Design the joint block for a small humanoid's right hip; the same piece, upside down, is its left ankle. It holds two servos with crossed axes. Datum: the roll axis at the limb's middle; x left, y back, z up, in mm.

Servo cases are 40.4 x 20 and 26.7 deep behind the ears, with ear holes on 48 x 10. They reach 10 ahead of the ears, which span 53.6. The shaft is 10.1 from one end of the case, and the lead leaves at that end, 22.7 behind the ears. Roll servo: shaft forward on the datum axis, ears at y -10, case toward -x. Pitch servo: shaft toward -x at y -10.1, ears at x -20.1, case running back. Put its axis as close under the roll axis as you can, 26 at most.

Each servo turns in a fork 47.2 wide inside, centred 10 behind its ears. The fork shifts 3.45 toward the shaft's end during fitting. Its rear cheek turns on a bush that an M2 screw holds to your block, in line with the shaft.

Steady load is 0.33 N m, stall 1.08 N m, weight 18 N. Yearly need: 40.

Every millimetre between the axes makes the leg longer, so the two cradles stand back to back on one shared floor. A 20.6 mm pocket and 2.4 mm of floor put the axes 23 mm apart.

Each cradle is open on one side, so its servo slides in sideways. It is 40 mm long in its fork, which leaves 3.6 mm behind it for the 3.45 mm shift.

The ear screws cut into 2.4 mm pilots, 9 mm deep. The back plate takes a brass insert for the bush's screw, since 3 mm is too thin for a self-cut thread.

Weight comes off where little load runs. The plate is 3 mm thick only in a 14 mm rib behind the pivot and 1.6 mm elsewhere, the far ear post is hollow, and the floor has a 30 mm window.

The block is ABS, filament-printed with one cradle standing on its rim and the other opening upward.

The model, in CadQuery:

```python
"""Block B. Right hip and, turned over, left ankle."""

import cadquery as cq

CASE_L, CASE_W, CASE_DOWN, CASE_UP, SHAFT_IN = 40.4, 20, 26.7, 10, 10.1
EARS_L = 53.6
EAR_PITCH_L = 48
EAR_PITCH_W = 10
CASE_MID = SHAFT_IN - CASE_L / 2
EAR_HOLES = [(CASE_MID + i * EAR_PITCH_L / 2, j * EAR_PITCH_W / 2) for i in (1, -1) for j in (1, -1)]
GAP = 0.3
LEAD_IN = 0.4
PILOT = 2.4
PILOT_DEEP = 9
INSERT_D = 3
END_WALL, FLOOR_T, PLATE_T, OPEN_SIDE, WINDOW_H = 2, 2.4, 3, 9.6, 10
POCKET_L, POCKET_W, EAR_ROOM = CASE_L + 2 * GAP, CASE_W + 2 * GAP, EARS_L + 2 * GAP
CRADLE_L, FLOOR_AT, PLATE_IN = EAR_ROOM + 2 * END_WALL, POCKET_W / 2 + FLOOR_T, CASE_DOWN + GAP
CRADLE_BACK = PLATE_IN + PLATE_T
SKIN, POST_L, PIVOT_RIB, FLOOR_WINDOW, WINDOW_R = 1.6, 10.4, 14, 30, 6  # what is left where a piece is cored out
EAR_AT = (CRADLE_BACK - CASE_UP) / 2  # from the middle of a limb to its servo's ears
ROLL_X = 36
CROSS = POCKET_W + FLOOR_T  # between the roll and pitch axes of a crossed block
LEG_X, PITCH_Y = ROLL_X - CASE_MID, CASE_MID


def block(xs, ys, zs):
    """A box between two values of each coordinate."""
    size = [abs(v[1] - v[0]) for v in (xs, ys, zs)]
    middle = tuple(sum(v) / 2 for v in (xs, ys, zs))
    return cq.Workplane("XY").box(*size).translate(middle)


def both(size, middle=0):
    return middle - size / 2, middle + size / 2


def cradle(floor):
    """Floor, back plate, end walls and ear posts round a servo. floor: 1 or -1, the side of y that is closed."""
    far_wall, far_post = CASE_MID - EAR_ROOM / 2, CASE_MID - POCKET_L / 2
    room = (-floor * FLOOR_AT, floor * POCKET_W / 2)
    holder = (
        block(both(CRADLE_L, CASE_MID), (-floor * OPEN_SIDE, floor * FLOOR_AT), (-CRADLE_BACK, CASE_UP))
        .cut(block(both(POCKET_L, CASE_MID), room, (-PLATE_IN, 0)))
        .cut(block(both(EAR_ROOM, CASE_MID), room, (0, CASE_UP)))
        .cut(block((0, CRADLE_L), room, (-PLATE_IN, WINDOW_H - PLATE_IN)))  # window for the lead
    )
    holder = (
        holder.edges("|Z")
        .filter(lambda e: abs(e.Center().y + floor * OPEN_SIDE) < 0.01)
        .filter(lambda e: abs(e.Center().x - CASE_MID) < POCKET_L / 2 + 0.01)
        .chamfer(LEAD_IN)
    )
    # the back plate is thick only in a rib under the pivot, and the far ear post is hollow behind its pilots
    for xs in ((far_post, -PIVOT_RIB / 2), (PIVOT_RIB / 2, CRADLE_L)):
        holder = holder.cut(block(xs, room, (SKIN - CRADLE_BACK, -PLATE_IN)))
    holder = holder.cut(
        block((far_wall, far_post + LEAD_IN), (floor * (SKIN - OPEN_SIDE), room[1]), (SKIN - CRADLE_BACK, -POST_L))
    )
    holder = holder.pushPoints(EAR_HOLES).cskHole(PILOT, PILOT + 2 * LEAD_IN, 90, PILOT_DEEP)
    pivot_hole = cq.Workplane("XY", origin=(0, 0, -CRADLE_BACK)).circle(INSERT_D / 2).extrude(PLATE_T)
    return holder.cut(pivot_hole)


def roll_plane(lead, z=0):
    """A servo whose shaft points forward, in the middle of a limb."""
    return cq.Plane(origin=(0, -EAR_AT, z), xDir=lead, normal=(0, -1, 0))


def pitch_plane(lead, z=0):
    """A servo whose shaft points outward, in the middle of the left leg."""
    return cq.Plane(origin=(EAR_AT, 0, z), xDir=lead, normal=(1, 0, 0))


def make_block_a():
    """Left hip and, turned over, right ankle: two cradles back to back. The origin is on the roll axis."""
    roll_at = cq.Location(roll_plane((-1, 0, 0)))
    pitch_at = cq.Location((LEG_X - ROLL_X, PITCH_Y, 0)) * cq.Location(pitch_plane((0, -1, 0), -CROSS))
    roll = cq.Workplane(obj=cradle(1).val().moved(roll_at))
    pitch = cq.Workplane(obj=cradle(-1).val().moved(pitch_at))
    window = (  # a window in the floor between the two servos
        cq.Workplane("XY", origin=(LEG_X - ROLL_X, 0, -CROSS / 2))
        .rect(FLOOR_WINDOW, FLOOR_WINDOW)
        .extrude(FLOOR_T, both=True)
        .edges("|Z")
        .fillet(WINDOW_R)
    )
    return roll.union(pitch).cut(window)


part = make_block_a()

result = part.mirror("YZ")
```
